- A raised housing on the flat top of a mower's left rear hood. It carries the handle by which the hood is lifted off.
- Datum: point on the hood's top below the handle's middle; x rearward, y toward the machine's middle, in mm.
- The handle stands 98 above the hood, with M8 screws at x ±65, put in from below.
- The hood has an opening beneath, x -189 to 114, y -90 to 111, which the housing must cover and keep dry.
- The hood's top is flat from x -227 to 295, and from y -137 to 190.
- The handle is pulled upward with up to 250 N.
- The mower drives forward under low branches.
- 100 a year, outdoors, painted like the hood.

The housing has to cover an opening, lift a handle by 98 mm and shed rain, so it is an upturned box in 2 mm DC01, the usual sheet for painted covers. One blank is laser-cut and folded into a top and four walls. The corners are welded shut, and no press tool is needed.

- The base is 340 × 225 mm and stands at least 12 mm outside the opening all round, which leaves room for the weld.
- The front wall leans back by 82 mm over its height, so branches ride up and over it. The sides lean by 10 mm each, and the rear is upright.
- That leaves a top of 258 × 205 mm with two 9 mm holes for the handle. They lie well in from the folds, and the opening below lets a hand reach the screws.

The four walls stiffen the top against the 250 N pull.

The model, in OpenSCAD:

```openscad
// Hood shoulder, drawn in the mower's coordinates: the brief's datum is at (382, -323, 758), its axes point the same way, and z is up.

$fn = 96;

CLEAR_8 = 9;  // clearance hole for M8, ISO 273
HOOD_T = 2;
REAR_TOP = 758;
SHOULDER_X = [168, 508];
SHOULDER_Y = [-425, -200];
SHOULDER_TOP = 856;
SHOULDER_RAKE = 82;
SHOULDER_DRAFT = 10;
HANDLE_SPAN = 130;
HANDLE = [382, -323, SHOULDER_TOP];

BEND_R = HOOD_T;  // inside radius
WELD_GAP = 0.15;  // on each side of a welded corner
eps = 0.01;

x = [SHOULDER_X[0] + SHOULDER_RAKE, SHOULDER_X[1]];
y = [SHOULDER_Y[0] + SHOULDER_DRAFT, SHOULDER_Y[1] - SHOULDER_DRAFT];
depth = SHOULDER_TOP - REAR_TOP;

// Walls in order: left, front, right, back; each starts at its own corner and runs counterclockwise
spread = [SHOULDER_RAKE, SHOULDER_DRAFT, 0, SHOULDER_DRAFT];
start = [[x[0], y[1]], [x[0], y[0]], [x[1], y[0]], [x[1], y[1]]];
span = [y[1] - y[0], x[1] - x[0], y[1] - y[0], x[1] - x[0]];

function slope(k) = sqrt(pow(spread[k], 2) + pow(depth, 2));
function bend(k) = atan2(depth, spread[k]);
// from the sharp corner to where the bend begins
function setback(k) = (BEND_R + HOOD_T) * tan(bend(k) / 2);
// from the sharp corner to the edge of a wall that is welded to its neighbour
function weld(j, k) =
    HOOD_T * tan(acos(spread[j] * spread[k] / (slope(j) * slope(k))) / 2) + WELD_GAP;
// how far the edge of wall k next to wall j lies inside the corner, v down the slope
function side(k, j, v) =
    weld(j, k) * sqrt(1 + pow(spread[j] / slope(k), 2)) - v * spread[j] / slope(k);


// Holes through a wall, on either face of which the places lie.
module pierce(diameter, wall, places) {
    for (p = places)
        translate(p)
            cylinder(d = diameter, h = 2 * wall + 1, center = true);
}

module wall(k) {
    before = (k + 3) % 4;
    after = (k + 1) % 4;
    top = setback(k);
    rim = slope(k) - HOOD_T * spread[k] / depth;  // the inner edge of a leaning wall ends at the rim

    rotate([bend(k), 0, 0])
        translate([0, 0, -HOOD_T])
            linear_extrude(HOOD_T)
                polygon([
                    [side(k, before, top), -top],
                    [side(k, before, rim), -rim],
                    [span[k] - side(k, after, rim), -rim],
                    [span[k] - side(k, after, top), -top]
                ]);
}

module bend_strip(k) {
    a = bend(k);
    steps = 32;
    centre = [setback(k), -BEND_R - HOOD_T];
    lap = eps * [-cos(a), -sin(a)];
    outer = [for (i = [0 : steps])
        centre + (BEND_R + HOOD_T) * [-sin(a * i / steps), cos(a * i / steps)]];
    inner = [for (i = [steps : -1 : 0])
        centre + BEND_R * [-sin(a * i / steps), cos(a * i / steps)]];
    from = setback((k + 3) % 4);
    to = span[k] - setback((k + 1) % 4);

    translate([from, 0, 0])
        rotate([90, 0, 90])
            linear_extrude(to - from)
                polygon(concat(
                    [[setback(k) + eps, 0]],
                    outer,
                    [outer[steps] + lap, inner[0] + lap],
                    inner,
                    [[setback(k) + eps, -HOOD_T]]
                ));
}

// A folded box with welded corners, open at the rim
module tray() {
    translate([x[0] + setback(0), y[0] + setback(1), SHOULDER_TOP - HOOD_T])
        cube([
            x[1] - x[0] - setback(0) - setback(2),
            y[1] - y[0] - setback(1) - setback(3),
            HOOD_T
        ]);
    for (k = [0 : 3])
        translate([start[k][0], start[k][1], SHOULDER_TOP])
            rotate([0, 0, 90 * (k - 1)]) {
                wall(k);
                bend_strip(k);
            }
}

handle_screws = [for (i = [-1, 1]) HANDLE + [i * HANDLE_SPAN / 2, 0, 0]];

difference() {
    tray();
    pierce(CLEAR_8, HOOD_T, handle_screws);
}
```
